Each side of a pool robot has a toothed rubber track, driven by one pulley. The pulley turns at 53 rpm in pool water and grit, without grease.

Positions along the axis are from the robot's middle, in mm.

- Track: 164 to 188; 3 thick, pitch 16 on its mid-line; inner teeth 3.5 high, 5.7 wide at the root and 3.2 at the tip.
- The brush wheels on the same track have 12 teeth and must turn at the same speed.
- Inner bearing: a plain hole, widening from Ø16.4 to Ø16.6, in a plastic ring that ends at 163.5.
- Outer bearing: a blind plain hole, Ø15.95 at its mouth at 183 and Ø15.75 at its floor, 191.2.
- Drive: a hexagon pin, 8 across flats, reaching from the motor to 169.5; it must carry no side load.
- Torque: 3 N m rated, 6 N m peak.

Build 10,000 a year.

Equal speed fixes 12 teeth, so the pitch radius is 12 × 16 / 2π = 30.6 mm. At 6 N m the track pulls 6 / 0.0306 = 196 N. The pulley's own journals take that pull, one near each edge of the track, so that the pin only turns it.

Acetal runs in plain plastic bearings with water alone, and moulds to shape in one shot. The hub is about 16 mm, tapering slightly toward its outer end to suit the blind hole.

The hexagon socket is 8.2 mm across flats, which gives the pin 0.1 mm of play each way. It leaves about 3.4 mm of hub outside its corners. The socket ends in a floor; beyond it the hub is cored out from the other end.

To keep side load off the pin, the journals fit their bearings closely. The inner journal is Ø16.2 at its inner end and Ø16.4 at the shoulder, and the outer one Ø15.8 at 183 and Ø15.6 at its end. That leaves both less than 0.1 mm each way, so the hub meets its bearings before it meets the pin; the pin's other end has a further 0.05 mm each way in the motor's shaft. With an inner journal of Ø15.8 to Ø16.0, the track could pull the hub 0.3 mm sideways there; the pin's 0.1 mm would be used up first, and it would carry part of the pull. An outer journal 0.2 mm smaller would have 0.19 mm each way, which is also more than the pin has.

The rim is 58 mm across, with grooves 3.7 mm deep for the 3.5 mm teeth. A hollow between each two grooves avoids thick sections. A 2.6 mm web and six ribs join rim and hub.

The part in build123d (millimetres):

```python
"""Drive pulley."""

import math
from build123d import *

TRACK_X = (164, 188)
TRACK_PITCH = 16
TRACK_T = 3
TRACK_TOOTH = 3.5
WHEEL_TEETH = 12
TRACK_PITCH_R = WHEEL_TEETH * TRACK_PITCH / math.tau
PULLEY_HUB = 16
RIM_BORE = 23.3
HEX_AF = 8
HEX_PIN_X = (139.5, 169.5)


def tan(degrees):
    return math.tan(math.radians(degrees))


def polar(r, degrees):
    return r * math.cos(math.radians(degrees)), r * math.sin(math.radians(degrees))


def rect(u0, u1, v0, v1, r=0):
    return [(u0, v0, r), (u1, v0, r), (u1, v1, r), (u0, v1, r)]


def outline(corners, at=0, inset=0, plane=Plane.XY):
    """A closed wire through corners (u, v, radius), moved in by inset, at a height above the plane."""
    points = [Vector(c[0], c[1], at) for c in corners]
    way = math.copysign(1, sum(a.cross(b).Z for a, b in zip(points, points[1:] + points[:1])))
    ends = []
    for k, p in enumerate(points):
        a, b = (p - points[k - 1]).normalized(), (points[(k + 1) % len(points)] - p).normalized()
        turn = math.atan2(a.cross(b).Z, a.dot(b))
        p += Vector(0, 0, way).cross(a + b) * (inset / (1 + a.dot(b)))
        r = corners[k][2] if len(corners[k]) > 2 else 0
        if r:
            r = max(r - inset * math.copysign(1, turn * way), 0.3)
            leg = r * math.tan(abs(turn) / 2)
            ends.append((p - a * leg, p + (b - a).normalized() * (r / math.cos(turn / 2) - r), p + b * leg))
        else:
            ends.append((p,))
    edges = []
    for here, there in zip(ends, ends[1:] + ends[:1]):
        edges += [Edge.make_three_point_arc(*here)] if len(here) > 1 else []
        edges.append(Edge.make_line(here[-1], there[0]))
    return Wire(edges).transform_shape(plane.reverse_transform)


def prism(corners, start, end, draft=0, inset=0, plane=Plane.XY):
    """An outline drawn from start to end, narrowing by the draft."""
    first = outline(corners, start, inset, plane)
    if not draft:
        return Solid.extrude(Face(first), plane.z_dir * (end - start))
    return Solid.make_loft([first, outline(corners, end, inset + abs(end - start) * tan(draft), plane)], ruled=True)


def pin(at, d, start, end, draft=0, plane=Plane.XY):
    """A round pin or hole, d across at its start."""
    base, length = Plane(plane.from_local_coords((*at, start)), plane.x_dir, plane.z_dir * math.copysign(1, end - start)), abs(end - start)
    return Solid.make_cone(d / 2, d / 2 - length * tan(draft), length, base) if draft else Solid.make_cylinder(d / 2, length, base)


def turned(section, plane=Plane.XY):
    """A section (radius, height, corner radius) revolved about the plane's normal."""
    return Solid.revolve(Face(outline(section, plane=Plane.XZ)), 360, Axis.Z).transform_shape(plane.reverse_transform)


def around(count, *solids, start=0):
    return [s.rotate(Axis.Z, start + 360 * k / count) for k in range(count) for s in solids]


def toothed_rim(start, end, *bores):
    """The rim that the track runs on, with a groove for each of its teeth and a hollow between each two."""
    r = TRACK_PITCH_R - TRACK_T / 2 - 0.05
    groove = prism([(r - TRACK_TOOTH - 0.2, -2.1, 0.6), (r + 1, -4, 0), (r + 1, 4, 0), (r - TRACK_TOOTH - 0.2, 2.1, 0.6)], start, end + 1, -0.7)
    hollow = prism([(RIM_BORE - 1, -2.6, 0), (r - 2.6, -1.9, 0.6), (r - 2.6, 1.9, 0.6), (RIM_BORE - 1, 2.6, 0)], start + 2.6, end + 1, -0.7)
    return pin((0, 0), 2 * r, start, end, 0.7) - [*bores, *around(WHEEL_TEETH, groove), *around(WHEEL_TEETH, hollow, start=180 / WHEEL_TEETH)]


def rim_bore(floor):
    return turned([(0, floor), (RIM_BORE, floor, 1), (RIM_BORE + 0.4, TRACK_X[1] + 1), (0, TRACK_X[1] + 1)])


(start, end), hub = TRACK_X, PULLEY_HUB / 2
with BuildPart() as pulley:
    # both journals have less play in their bearings than the pin has in its socket
    add(turned([(0, 154), (hub - 0.5, 154), (hub + 0.1, 154.6), (hub + 0.2, start - 0.2), (11, start - 0.2), (11, start + 2), (hub + 0.1, start + 2), (hub - 0.2, 190.3), (hub - 0.8, 190.9), (0, 190.9)]))
    add(around(6, prism(rect(7, RIM_BORE + 1, -1, 1), start + 2, 181, 0.7), start=30))
    hexagon, seat = [polar((HEX_AF + 0.2) / math.sqrt(3), 60 * k) for k in range(6)], HEX_PIN_X[1] - 7.5
    add(toothed_rim(start + 0.3, end, rim_bore(start + 2.9)))
    add([prism(hexagon, seat, 154, -0.55), prism(hexagon, seat, HEX_PIN_X[1] + 0.3), pin((0, 0), 10.4, 192, HEX_PIN_X[1] + 3, 1)], mode=Mode.SUBTRACT)

result = pulley.part
```
